- Job: carry three terminals and the contact parts of a switch inside a metal case, insulated from it.
- Datum: x = 0 mid-length, z = 0 the seam where a gasket presses up from below.
- Case cavity: 39.6 × 13.6 mm at z = 0, narrowing upward at 1.5° a side.
- Above: a cover with a 1 mm wall, inside 37.1 × 11.1 mm, is glued on at z = 5.4 and sets the height. 10.4 N pushes it down.
- Two 2 mm steel pins cross the case at x = ±18, z = 2.3. They must retain the part without fighting the cover's height, which varies by 0.2 mm.
- Below: a terminal cover with a 37 × 10.6 mm opening needs locating.
- Brass studs: 4.5 mm with a 4 mm waist, at x = −13, 0.8 and 13, from z = −3 to 5.4. Lugs are screwed on below.
- Strips riveted on top: 4.5 mm wide, the one at x = −16.8 to −3.5 is 6.7. They must not turn.
- Up to 80 °C; 100,000 a year.

The studs and strips set the contact gap, so the base must not creep under rivets and screws at 80 °C. Phenolic does not soften there, and it allows a solid block, 8.2 mm thick under the strips and 9 mm at the plinth, tongue included. It is pressed round the studs, whose waists lock them in.

The block follows the cavity with 0.1 mm of play. A plinth 0.8 mm high centres the cover. A pocket in the plinth, 4.6 mm wide and 6.8 mm at the wide strip, stops the strips turning while they are riveted.

The cross pins run in slots 2.4 mm high, which leaves 0.2 mm above and below. The slots are open to the ends, so two slides can form them, and they stay 1.25 mm clear of the studs.

Below the seam a tongue of 36.8 × 10.4 mm locates the terminal cover, with a 0.7 mm chamfer as lead-in. It ends 0.2 mm short of the studs, so the screws clamp the lugs on brass.

The model, in FreeCAD:

```python
"""Switch base.

Heights count from 14.2 mm below the seam, which lies at LEDGE_Z.
The anchor is the wide strip; the switch's blade pivots in its posts.
"""

import math

import FreeCAD as App
import Part
from FreeCAD import Vector

WIDTH = 18
CROSS_X = 18
CROSS_Z = 16.5
CROSS_D = 2
ROOM_L, ROOM_W, ROOM_R, CORE_DRAFT = 39.6, 13.6, 1.8, 1.5
LEDGE_Z = 14.2
TROUGH_L = 37
TROUGH_W = 10.6
FIT = 0.1
WALL = 1
BASE_Z, FLOOR_Z, PLINTH_H, END_PLAY = 11.4, 19.6, 0.8, 0.3
CROSS_SLOT = CROSS_D + 4 * FIT  # in line with the pins once the switch cover meets the case's shoulders, where the gasket then keeps it
STRIP_W = 4.5
FOOT_L = 2.5
COM_X, NO_X, NC_X = -13, 0.8, 13
TERMINAL_D, TERMINAL_Z = 4.5, 11.2
TERMINAL_L = FLOOR_Z - TERMINAL_Z
TERMINALS = [Vector(x, 0, TERMINAL_Z) for x in (COM_X, NO_X, NC_X)]
WAIST_D, WAIST = 4, (6.6, 7.6)
BLADE_T = 0.15
BLADE_Z = 22.8
HOOK_X = -16.5
NOTCH_X = -3.8
OFFSET = 0.2
ANCHOR_W, POST_W, POST_Z, WEB_Z, VEE = 6.7, 1.8, 23.8, 21.6, 0.4  # VEE: depth of the 90 degree notches in which the blade pivots


def post(seat_x, seat_z, way):
    """Outline of an anchor's post, notched on the side way for the blade's edge at seat_x."""
    x, z, top = seat_x - COM_X + way * (VEE - BLADE_T / 2), seat_z + BLADE_T / 2 - FLOOR_Z, POST_Z - FLOOR_Z
    return [(x, z - VEE), (x - way * VEE, z), (x, z + VEE), (x, top), (x - way * POST_W, top), (x - way * (POST_W + 0.6), WEB_Z - FLOOR_Z)]


CHEEK = post(HOOK_X, BLADE_Z, -1) + post(NOTCH_X, BLADE_Z - OFFSET, 1)[::-1]
ANCHOR_REAR, ANCHOR_FRONT = CHEEK[0][0], CHEEK[-1][0]


def rounded_rectangle(length, width, radius, z):
    """Wire of a centred rectangle with round corners, at the height z."""
    x, y = length / 2 - radius, width / 2 - radius
    arcs = [
        Part.makeCircle(radius, Vector(cx, cy, z), Vector(0, 0, 1), 90 * i, 90 * (i + 1))
        for i, (cx, cy) in enumerate([(x, y), (-x, y), (-x, -y), (x, -y)])
    ]
    edges = []
    for i, arc in enumerate(arcs):
        following = arcs[(i + 1) % 4]
        edges += [arc, Part.makeLine(arc.Vertexes[-1].Point, following.Vertexes[0].Point)]
    return Part.Wire(edges)


def drafted_block(length, width, radius, start, end):
    """A block with round corners that narrows by the draft from the height start to the height end."""
    inset = abs(end - start) * math.tan(math.radians(CORE_DRAFT))
    return Part.makeLoft([
        rounded_rectangle(length, width, radius, start),
        rounded_rectangle(length - 2 * inset, width - 2 * inset, radius - inset, end),
    ], True, True)


def room(inset, top):
    """A drafted block that follows the case's inner walls, inset from them."""
    return drafted_block(ROOM_L - 2 * inset, ROOM_W - 2 * inset, max(ROOM_R - inset, 1), LEDGE_Z, top)


def pocket(x_min, x_max, width):
    return Part.makeBox(x_max - x_min, width, PLINTH_H, Vector(x_min, -width / 2, FLOOR_Z))


def cross_slot():
    r = CROSS_SLOT / 2
    y = -WIDTH / 2
    inner, outer = CROSS_X - END_PLAY, CROSS_X + 4 + END_PLAY
    low, high = CROSS_Z - r, CROSS_Z + r
    arc = Part.Arc(Vector(inner, y, high), Vector(inner - r, y, CROSS_Z), Vector(inner, y, low)).toShape()
    sides = Part.makePolygon([Vector(inner, y, low), Vector(outer, y, low), Vector(outer, y, high), Vector(inner, y, high)])
    return Part.Face(Part.Wire([arc] + sides.Edges)).extrude(Vector(0, WIDTH, 0))


def base_block():
    # leads the terminal cover in and locates it
    trough = drafted_block(TROUGH_L - 2 * FIT, TROUGH_W - 2 * FIT, 1.5, LEDGE_Z, BASE_Z)
    trough = trough.makeChamfer(0.7, [e for e in trough.Edges if e.CenterOfMass.z < BASE_Z + 0.01])
    base = room(FIT, FLOOR_Z).fuse([room(2 * FIT + WALL, FLOOR_Z + PLINTH_H), trough]).removeSplitter()

    # a pocket keeps the riveted strips from turning
    strip_end = NC_X + FOOT_L + END_PLAY
    base = base.cut([
        pocket(-strip_end, strip_end, STRIP_W + FIT),
        pocket(COM_X + ANCHOR_REAR - END_PLAY, COM_X + ANCHOR_FRONT + END_PLAY, ANCHOR_W + FIT),
    ])

    # slots for the cross pins, open to the ends
    slot = cross_slot()
    return base.cut([slot, slot.mirror(Vector(0, 0, 0), Vector(1, 0, 0))])


base = base_block()
for place in TERMINALS:
    base = base.cut([
        Part.makeCylinder(TERMINAL_D / 2, WAIST[0], place),
        Part.makeCylinder(WAIST_D / 2, TERMINAL_L, place),
        Part.makeCylinder(TERMINAL_D / 2, TERMINAL_L - WAIST[1], place + Vector(0, 0, WAIST[1])),
    ])

result = base.removeSplitter()
Part.show(result)
```
